A compass needle hangs on the tip of this pin and must turn on it with almost no friction. Heights are from the underside of the acetal dial that holds the pin: its hole is 0.97 mm across up to 1.9, with a recess 1.8 across and 0.4 deep below, and nothing may protrude underneath. The needle's brass hub has a 110° conical seat with a bottom radius of 0.2, which must rest at 4.9. Below the seat is a bore of 1.7, open at 2.85, and the hub should be free to tilt about 9°. It carries 0.28 g in thin oil and survives knocks in a pocket, from -20 to +50 °C. Make 100,000 a year.

Friction grows with the size of the contact, so the tip must be fine, hard and smooth. The pin is headed from stainless steel 420 wire and hardened. Its point is then ground to 60° and polished to R0.1. Both are sharper than the seat's 110° and R0.2, so the two touch on the axis only.

The stem is 1.0 across, 0.03 over the dial's hole, and knurled where it is gripped. In the hub's bore it leaves 0.35 a side over about 2 mm of depth, which allows some 9.5° of tilt.

The pin is pushed in from below until its head, 1.6 across and 0.4 thick, seats in the recess. The head sets the tip at 4.9 without any adjustment and lies flush underneath.

The part in CadQuery (millimetres):

```python
"""Pivot pin. A small nail standing on its head. The ball of its point lies in the hub's seat."""

from math import cos, radians, sin, tan
import cadquery as cq

DRAFT = 1
TOP = 12  # window and bezel above the housing's back
WINDOW_T = 1.1
CAPSULE_Z = 3.8
DIAPHRAGM_T, DIAPHRAGM_ROOM = 1, 0.4  # floor and window each flex 0.15 to follow the oil from -20 to 50 C
DIAL_Z = CAPSULE_Z + DIAPHRAGM_T + DIAPHRAGM_ROOM
HUB_H = 1.9
HUB_LIFT = 0.4  # to the window; the pin reaches 2 into the hub
CUP_ROOF = 0.4
PIN_D = 1
POINT_ANGLE = 60
POINT_R = 0.1
HEAD_D, HEAD_H = 1.6, 0.4  # the knurled pin is pressed up through the dial until its head seats, which sets the point's height
HUB_Z = TOP - WINDOW_T - HUB_LIFT - HUB_H  # the hub's shoulder, on the needle
PIVOT_Z = HUB_Z + HUB_H - CUP_ROOF


def lean(height, angle=DRAFT):
    """How far a drafted wall leans over its height."""
    return height * tan(radians(angle))


head, stem = HEAD_D / 2, PIN_D / 2
tip = PIVOT_Z - DIAL_Z
ball = tip - POINT_R  # centre of the point's ball
apex = ball + POINT_R / sin(radians(POINT_ANGLE / 2))
start = radians(POINT_ANGLE / 2)  # where the cone meets the ball, up from the horizontal
middle = (start + radians(90)) / 2

result = (
    cq.Workplane("XZ")
    .moveTo(0, 0)
    .lineTo(head, 0)
    .lineTo(head, HEAD_H)
    .lineTo(stem, HEAD_H)
    .lineTo(stem, apex - stem / lean(1, POINT_ANGLE / 2))
    .lineTo(POINT_R * cos(start), ball + POINT_R * sin(start))
    .threePointArc((POINT_R * cos(middle), ball + POINT_R * sin(middle)), (0, tip))
    .close()
    .revolve(360, (0, 0, 0), (0, 1, 0))
)
```
